This is the visible base of a 1 m tall reception robot. Positions are from the base's upright axis and the floor.

- Below, it meets a skirt at 72 high. Above, it surrounds a round waist of 136 mm radius, 19 ahead of the axis, at about 240 high, with a cowl behind it.
- It stands on four ears of a frame plate, 91 high, with 5.5 mm holes at radius 213.5, ±37.3° and ±142.7° from the front. Screws come from below.
- Wheels' outer faces are at x ±183.
- The battery, 181 mm wide, leaves to the rear between 106 and 183 high, through a hatch with four M4 screws.
- In front lies a 1.5 mm plate, about 130 × 99 mm, with a 60 × 40 mm card reader behind it.
- Six infrared ports of 10 mm lie on the lower edge at each front corner. They take the tubes, 9.5 to 9.7 mm across at the tip, of a sensor bar that M4 screws in 4.5 mm holes hold under the frame plate.
- Each side carries a trim ring round the wheel arch.
- White, with no screws in sight from the front. 1,000 a year.

Splitting this shape would put seams across the most visible surface, so dome, fenders and nose are one ABS moulding, painted white. The wall is 3 mm. The price is a mould with four slides: one for each arch's bed, one for the front plate's recess and one for the hatch's opening.

Four bosses with M4 inserts stand on the frame's ears. The ears' holes are 5.5 mm and alone would let the cover shift 0.75 mm each way, but the sensor tubes stop it sooner: with their draft they are up to 9.7 mm across within the wall, which leaves 0.15 mm beside them in the 10 mm ports. So the sensor bars' screws must stay loose until the cover meets its neighbours; their 4.5 mm holes add 0.25 mm, which makes 0.4 mm each way.

The nose wall grows to 3.5 mm, so 2 mm is left behind the plate's recess, with a window of 66 by 46 mm for the reader. The nose's rim runs on below the lower edge as a tongue. The hatch's opening is 216 by 147 mm, with a 4 mm rebate and four ears on ribs for its inserts. The mould's sprue leaves its stump on the ledge behind the waist, where a separate cowl covers it.

CAD program (CadQuery, mm):

```python
"""Base cover."""

import math
import cadquery as cq

BASE_Y = -8
WAIST_Y = -27
SEAM = 0.4
DRAFT = 0.75
LAP_GAP = 0.2
RIB = 2
PIN_DRAFT = 0.6
FAR = 400  # reaches past any cover
BASE_PROFILE = [(229, 72), (208, 155), (167, 252)]  # radius, height: an arc
BASE_TOP = [(0, 222), (30, 222.5), (37, 223), (42, 225.5), (48, 231), (55, 238), (64, 245), (75, 251), (86, 253), (98, 249), (110, 242), (122, 240), (180, 240)]  # bearing, height
LEDGE_R, LEDGE_FALL = 155, 6  # those heights hold at this radius; in front the ledge falls outward by so many degrees
BASE_EDGE_R, SPLIT_Z, SKIRT_Z = 1.5, 72, 19
BASE_WALL, COVER_SPRUE = 3, (130, 253, 5.5)  # the wall of cover and skirt; the stump of the cover's sprue, under the cowl: y, top, across
FENDER_X, FENDER_CROWN, FENDER_LEAN = 227, 400, 8  # its crowned face at the split line
FENDER_FLANK = [(165, -20, 168, 254), (235, 60, 101, 95)]  # a facet between two ellipses: x, height of the middle, half depth, half height
FENDER_EDGE, FENDER_ROOT = 8, 24  # the radii of its edges
ARCH_Z = 60
ARCH_R = 110
ARCH_RING = 12
ARCH_SUNK = 1.2
ARCH_STUDS, STUD = (14, 52, 90, 128, 166), (3, 5, 1.2)  # turns; a heat-staked stud: across, and its head across and high
FLUTE_X, FLUTE_SPLAY, FLUTE_HALF, FLUTE_DEPTH, FLUTE_TOP = 105, 6, 25, 2.4, (165, 218)  # at the split line; splay in degrees; where it fades
PLATE_W, PLATE_H, PLATE_R, PLATE_T, PLATE_TAPER = 129.5, 99, 11, 1.5, 3  # it narrows toward the top by so many degrees a side
PLATE_LEAN, PLATE_AT = 6.5, (0, -222, 110.5)
NOSE_RIM, NOSE_SLOPE, NOSE_EDGE, NOSE_ROOT = 4.5, 14, 4, 13  # the cover swells to a rim round the plate: its width, its flank in degrees, the radii of both edges
NOSE_WALL = 3.5
WAIST_R, WAIST_LOW, WAIST_GAP = 136, 212, 1.2
HATCH_W = 216
HATCH_Z = (84, 231)
HATCH_R = 12
HATCH_LAP = 4
HATCH_SCREWS, HATCH_EAR = [(97, 105, 192), (97, 175, 166)], 10  # x, z, and the y of their seats
COWL_SCREWS = [(62, 108), (-62, 108)]
PORT_HOLE = 10
WIDE_PORTS, WIDE_BEARING = (-57.5, -36, -10.5, 10.5, 36, 57.5), 37.3
THICK = 3
LARGE_CLEAR = 4.6
BOSS_D = 9
WELL_D = 8.6
INSERT = (5, 8)
CHASSIS_Z = 88
CHASSIS_TOP = CHASSIS_Z + THICK
COVER_R, COVER_BEARINGS = 213.5, (WIDE_BEARING, -WIDE_BEARING, 180 - WIDE_BEARING, WIDE_BEARING - 180)  # the cover's bosses
WIDE_BAR_R = 204
READER, READER_UP = (60, 40, 3), 18
PANEL_Z = 284

PLATE = cq.Plane(
    cq.Vector(*PLATE_AT),
    cq.Vector(1, 0, 0),
    cq.Vector(0, -math.cos(math.radians(PLATE_LEAN)), math.sin(math.radians(PLATE_LEAN))),
)


def table(pairs):
    """The second number of each pair as a smooth function of the first, which never overshoots them."""
    rates = [(v - u) / (t - s) for (s, u), (t, v) in zip(pairs, pairs[1:])]
    slopes = [rates[0], *(2 * p * q / (p + q) if p * q > 0 else 0 for p, q in zip(rates, rates[1:])), rates[-1]]

    def at(s):
        k = min(max(sum(s >= knot for knot, _ in pairs) - 1, 0), len(rates) - 1)
        (start, a), (end, b) = pairs[k], pairs[k + 1]
        h = end - start
        t = (s - start) / h
        return ((1 + 2 * t) * (1 - t) ** 2 * a + t * (1 - t) ** 2 * h * slopes[k]
                + t * t * (3 - 2 * t) * b + t * t * (t - 1) * h * slopes[k + 1])
    return at


def fade(value, start, end):
    """1 up to start, 0 from end on, and smooth between."""
    t = min(max((end - value) / (end - start), 0), 1)
    return t * t * (3 - 2 * t)


def round_about(count, spread=None):
    """Sine and cosine of so many bearings from the front, starting behind: at even steps, or as a table spreads them."""
    steps = [k + 0.5 - count / 2 for k in range(count)]
    turns = [math.copysign(math.radians(table(spread)(abs(k))), k) if spread else math.tau * k / count for k in steps]
    return [(math.sin(turn), math.cos(turn)) for turn in turns]


def loop(ring):
    """A smooth closed wire through a ring of points, in six spans."""
    count, span = len(ring), len(ring) // 6

    def at(i):
        return ring[i % count]

    def way(i):
        return (at(i + 1) - at(i - 1)) * (8 / 12) - (at(i + 2) - at(i - 2)) * (1 / 12)

    return cq.Wire.assembleEdges([
        cq.Edge.makeSpline([at(i + k) for k in range(span + 1)], tangents=[way(i), way(i + span)], parameters=list(range(span + 1)), scale=False)
        for i in range(0, count, span)
    ])


def put(shape, plane, x=0, y=0, z=0):
    """The shape moved to a point in a plane's own coordinates, and square to it."""
    return shape.moved(cq.Location(plane) * cq.Location(cq.Vector(x, y, z)))


def block(x, y, z):
    """A box between two values on each axis."""
    return cq.Solid.makeBox(abs(x[1] - x[0]), abs(y[1] - y[0]), abs(z[1] - z[0]), cq.Vector(min(x), min(y), min(z)))


def rods(d, plane, points, start, end):
    """Round bosses or holes square to a plane, between two distances from it."""
    return [put(cq.Solid.makeCylinder(d / 2, abs(end - start)), plane, *p, min(start, end)) for p in points]


def cones(d, plane, points, narrow, wide, draft=DRAFT):
    """The same with draft: d across at the first distance, and wider at the second."""
    length = abs(wide - narrow)
    radii = [d / 2, d / 2 + length * math.tan(math.radians(draft))]
    if wide < narrow:
        radii.reverse()
    return [put(cq.Solid.makeCone(*radii, length), plane, *p, min(narrow, wide)) for p in points]


def along_y(d, points, start, end):
    """Bosses or holes along y, at (x, z)."""
    return rods(d, cq.Plane.XZ(), points, -start, -end)


def cones_y(d, points, narrow, wide):
    return cones(d, cq.Plane.XZ(), points, -narrow, -wide)


def rounded(points, radius):
    """The face within a polygon, with its corners rounded."""
    face = cq.Face.makeFromWires(cq.Wire.makePolygon([cq.Vector(*p) for p in points], close=True))
    return face.fillet2D(radius, face.Vertices()) if radius else face


def oblong(width, height, corner=0.0):
    x, y = width / 2, height / 2
    return rounded([(x, -y), (x, y), (-x, y), (-x, -y)], corner)


def drafted(plane, centre, size, height, corner=0.0, draft=DRAFT):
    """A rib or block that stands on a plane, and narrows away from it."""
    wires = []
    for up in (0, height):
        less = up * math.tan(math.radians(draft))
        outline = oblong(size[0] - 2 * less, size[1] - 2 * less, corner - less if corner else 0)
        wires.append(put(outline.outerWire(), plane, *centre, up))
    return cq.Solid.makeLoft(wires, True)


base_arc = cq.Edge.makeThreePointArc(*(cq.Vector(r, z, 0) for r, z in BASE_PROFILE))
base_top = table(BASE_TOP)


def base_radius(z, wall=0.0):
    middle = base_arc.arcCenter()
    return middle.x + math.sqrt((base_arc.radius() - wall) ** 2 - (z - middle.y) ** 2)


def base_point(s, c, r, z):
    return cq.Vector(r * s, -r * c, z)


def fluted(p):
    """A point of the dome, sunk into the flute beside the nose."""
    aside = abs(p.x) - FLUTE_X - (p.z - SPLIT_Z) * math.tan(math.radians(FLUTE_SPLAY))
    sunk = FLUTE_DEPTH * fade(abs(aside), 0, FLUTE_HALF) * fade(p.z, *FLUTE_TOP) if p.y < 0 else 0.0
    return p - cq.Vector(p.x, p.y, 0).normalized() * sunk


DOME_ENDS = SPLIT_Z - 22, BASE_PROFILE[-1][1] + 8


def dome(wall=0.0):
    around = round_about(96, [(0, 0), (4, 16), (28, 52), (32, 66), (48, 180)])  # its points lie closest in the flutes
    return cq.Solid.makeLoft([
        loop([fluted(base_point(s, c, base_radius(z, wall), z)) for s, c in around])
        for z in range(DOME_ENDS[0], DOME_ENDS[1] + 1, 15)
    ])


def under_ledge(wall=0.0):
    """All below the base's ledge."""
    def height(r, c):
        turn = math.degrees(math.acos(c))
        fall = (r - LEDGE_R) * math.tan(math.radians(LEDGE_FALL))
        return base_top(turn) - fall * fade(turn, 30, 80) - wall

    def ring(r, z=None):
        return loop([base_point(s, c, r, z or height(r, c)) for s, c in round_about(72)])

    return cq.Solid.makeLoft([ring(280, SKIRT_Z), ring(280), ring(100), ring(40, BASE_TOP[-1][1] - wall)], True)


def crowned(out):
    """All within the left fender's crowned face, moved out."""
    lean = math.radians(FENDER_LEAN)
    axis = cq.Plane(
        cq.Vector(FENDER_X - FENDER_CROWN / math.cos(lean), 0, SPLIT_Z),
        cq.Vector(0, 1, 0),
        cq.Vector(-math.sin(lean), 0, math.cos(lean)),
    )
    return rods(2 * (FENDER_CROWN + out), axis, [(0, 0)], -FAR, FAR)[0]


def fender(wall=0.0):
    rings = [[cq.Vector(x - wall * math.sqrt(2), depth * s, z + height * c) for s, c in round_about(36)] for x, z, depth, height in FENDER_FLANK]
    return cq.Solid.makeLoft(
        [cq.Wire.assembleEdges([cq.Edge.makeSpline(ring, periodic=True, parameters=list(range(len(ring) + 1)))]) for ring in rings], True)


def plate_outline(out=0.0, low=0.0):
    """The front plate's outline, moved out; with low, it runs on downward."""
    taper = math.radians(PLATE_TAPER)
    edge = [(PLATE_W / 2 + out / math.cos(taper) - y * math.tan(taper), y) for y in (-PLATE_H / 2 - out - low, PLATE_H / 2 + out)]
    return rounded([*edge, *((-x, y) for x, y in edge[::-1])], PLATE_R + out)


def nose(wall=0.0):
    slope = math.radians(NOSE_SLOPE)
    return cq.Solid.makeLoft([
        put(plate_outline(NOSE_RIM - wall / math.cos(slope) - out * math.tan(slope), 40).outerWire(), PLATE, z=out)
        for out in (12, -45)
    ], True)


def above_foot(edge):
    return edge.Center().z > DOME_ENDS[0] + 0.1


def swollen(body, swellings, root):
    """A body of the base with swellings that blend into it."""
    swellings = [swelling.intersect(block((-FAR, FAR), (-FAR, FAR), DOME_ENDS)) for swelling in swellings]
    part = body.fuse(*swellings).clean()
    old = cq.Compound.makeCompound([edge for shape in (body, *swellings) for edge in shape.Edges()])

    def is_root(edge):
        middle = cq.Vertex.makeVertex(*edge.positionAt(0.5).toTuple())
        return above_foot(edge) and middle.distance(old) > 0.01

    return cq.Workplane(obj=part).edges().filter(is_root).fillet(root).val()


def hull(wall=0.0):
    """The dome with its fenders."""
    side, crown = fender(wall), crowned(-wall)
    body = swollen(dome(wall), [side, side.mirror("YZ")], FENDER_ROOT + wall)
    return (
        cq.Workplane(obj=body)
        .intersect(crown)
        .intersect(crown.mirror("YZ"))
        .faces("%CYLINDER").edges().filter(above_foot)
        .fillet(FENDER_EDGE - wall)
        .val()
    )


def base(wall=0.0):
    """The base above the skirt, about its own axis."""
    def on_ledge(edge):
        p = edge.positionAt(0.5)
        return (p.z > WAIST_LOW + 2
                and abs(math.hypot(p.x, p.y) - base_radius(p.z, wall)) < 1
                and abs(edge.tangentAt(0.5).z) < 0.7)

    before = put(block((-FAR, FAR), (-FAR, FAR), (0, FAR)), PLATE, z=-NOSE_WALL * wall / BASE_WALL)
    return (
        cq.Workplane(obj=swollen(hull(wall), [nose(wall)], NOSE_ROOT + wall))
        .cut(before)
        .faces(cq.selectors.ParallelDirSelector(PLATE.zDir)).edges().filter(above_foot)
        .fillet(NOSE_EDGE - wall * 0.8)
        .intersect(under_ledge(wall))
        .edges().filter(on_ledge)
        .fillet(BASE_EDGE_R)
        .val()
    )


def both_sides(points):
    """Points of the left side, and their twins on the right."""
    return [(side * x, *rest) for x, *rest in points for side in (1, -1)]


def at_bearing(bearing, r):
    """A place about the base's axis, at this bearing from the front."""
    turn = math.radians(bearing)
    return r * math.sin(turn), -r * math.cos(turn)


def turned(shape, bearing):
    return shape.rotate(cq.Vector(0, 0, 0), cq.Vector(0, 0, 1), bearing)


def insert_bosses(plane, points):
    """Bosses for heat-set inserts, which end on a plane, cored as far as they reach."""
    (d, length), reach = INSERT, 60
    holes = rods(d, plane, points, 0, length + 1) + cones(d - 1.5, plane, points, reach, length)
    return [boss.cut(*holes) for boss in cones(BOSS_D + 1, plane, points, 0, reach)]


def wide_ports():
    """The sensor ports on the split line."""
    return [turned(port, side * WIDE_BEARING) for side in (1, -1) for port in along_y(PORT_HOLE, [(x, SPLIT_Z) for x in WIDE_PORTS], -WIDE_BAR_R, -250)]


def tongue_share():
    """Below the split line the front plate's rim is a tongue of the cover, which lies in a notch of the skirt."""
    outline = put(plate_outline(NOSE_RIM), PLATE).translate(cq.Vector(0, 30, 0))
    rim = cq.Solid.extrudeLinear(outline, cq.Vector(0, -FAR / 2, 0))
    return rim.intersect(put(block((-FAR, FAR), (-FAR, FAR), (-NOSE_WALL - 0.1, FAR)), PLATE))


HATCH_FACE = cq.Plane.XZ(origin=(0, BASE_PROFILE[0][0] + 40, 0))


def hatch_share(out=0.0):
    """The room of the hatch's opening, with its edge moved out."""
    return drafted(HATCH_FACE, (0, sum(HATCH_Z) / 2), (HATCH_W + 2 * out, HATCH_Z[1] - HATCH_Z[0] + 2 * out), 150, HATCH_R + out)


def hatch_cheeks():
    """The ribs beside the opening that carry its ears, before the opening is cut from them."""
    return [drafted(cq.Plane(cq.Vector(x, seat - INSERT[1] + 15, z + 40), cq.Vector(1, 0, 0), cq.Vector(0, 0, -1)), (0, 0), (17.5, 31), 42 + HATCH_EAR / 2)
            for x, z, seat in both_sides(HATCH_SCREWS)]


def hatch_ears():
    return [drafted(cq.Plane(cq.Vector(x + math.copysign(HATCH_EAR, x), seat - 20, z), cq.Vector(1, 0, 0), cq.Vector(0, 1, 0)),
                    (0, 0), (3 * HATCH_EAR + 0.5, HATCH_EAR + 0.5), 20, HATCH_EAR / 2)
            for x, z, seat in both_sides(HATCH_SCREWS)]


def arch(out, low, high):
    """The band of the left arch, with its edges moved out, between two heights over the fender's face."""
    return (
        cq.Workplane("YZ")
        .center(0, ARCH_Z)
        .circle(ARCH_R + out)
        .circle(ARCH_R - ARCH_RING - out)
        .extrude(FAR)
        .intersect(block((-FAR, 2 * FAR), (-FAR, FAR), (SPLIT_Z + SEAM / 2 - out, FAR)))
        .intersect(crowned(high))
        .cut(crowned(low))
        .val()
    )


def arch_studs(d):
    """The left arch's studs or their holes, through the fender's face."""
    lean, r = math.radians(FENDER_LEAN), ARCH_R - ARCH_RING / 2
    studs = []
    for turn in ARCH_STUDS:
        y, z = r * math.cos(math.radians(turn)), ARCH_Z + r * math.sin(math.radians(turn))
        x = FENDER_X + (math.sqrt(FENDER_CROWN ** 2 - y ** 2) - FENDER_CROWN - (z - SPLIT_Z) * math.sin(lean)) / math.cos(lean)
        studs += cones(d, cq.Plane.YZ(), [(y, z)], x - 9, x + 3, PIN_DRAFT)
    return studs


COVER_SCREWS = [at_bearing(bearing, COVER_R) for bearing in COVER_BEARINGS]


def waist_way(y):
    """The waist's opening in cover and cowl."""
    return cones(2 * (WAIST_R + WAIST_GAP - SEAM), cq.Plane.XY(), [(0, y)], PANEL_Z, WAIST_LOW)


seat, (sprue_y, sprue_top, sprue_d) = cq.Plane.XY(origin=(0, 0, CHASSIS_TOP)), COVER_SPRUE
tie_top = cq.Plane(cq.Vector(0, -COVER_R - 13.5, CHASSIS_TOP + 32), cq.Vector(1, 0, 0), cq.Vector(0, 0, -1))
ties = [turned(drafted(tie_top, (0, 0), (RIB + 0.4, 20), 30), bearing) for bearing in COVER_BEARINGS]
bed = [arch(LAP_GAP, -ARCH_SUNK, 1), *arch_studs(STUD[0] + LAP_GAP)]

room = base(BASE_WALL).cut(*insert_bosses(seat, COVER_SCREWS), *ties, *hatch_cheeks())
share = block((-FAR, FAR), (-FAR, FAR), (SPLIT_Z + SEAM / 2, FAR)).fuse(tongue_share()).clean()
cover = share.intersect(base()).cut(room).clean()
cover = cover.cut(*waist_way(WAIST_Y - BASE_Y), *wide_ports(), *bed, *(cut.mirror("YZ") for cut in bed)).clean()

plate_bed = cq.Solid.extrudeLinear(put(plate_outline(SEAM), PLATE, z=-PLATE_T), cq.Vector(0, -10, 0))
# the card reader's window
window = cq.Solid.extrudeLinear(put(oblong(READER[0] + 6, READER[1] + 6, 6), PLATE, y=READER_UP), cq.Vector(0, 10, 0))
cover = (
    cq.Workplane(obj=cover)
    .cut(plate_bed)
    .cut(window)
    .cut(hatch_share().cut(dome((BASE_WALL + LAP_GAP) / 2)))
    .cut(hatch_share(-HATCH_LAP).cut(*hatch_ears()))
)

holes = [hole for x, z, y in both_sides(HATCH_SCREWS) for hole in along_y(INSERT[0], [(x, z)], y - INSERT[1] - 1, y) + cones_y(WELL_D + 4, [(x, z)], y, 250)]
holes += rods(LARGE_CLEAR, cq.Plane.XY(origin=(0, -BASE_Y, 0)), COWL_SCREWS, HATCH_Z[1], FAR)
for hole in holes:
    cover = cover.cut(hole)

result = cover.union(cones(sprue_d, cq.Plane.XY(), [(0, sprue_y)], sprue_top, BASE_TOP[-1][1] - 1, 1)[0])
```
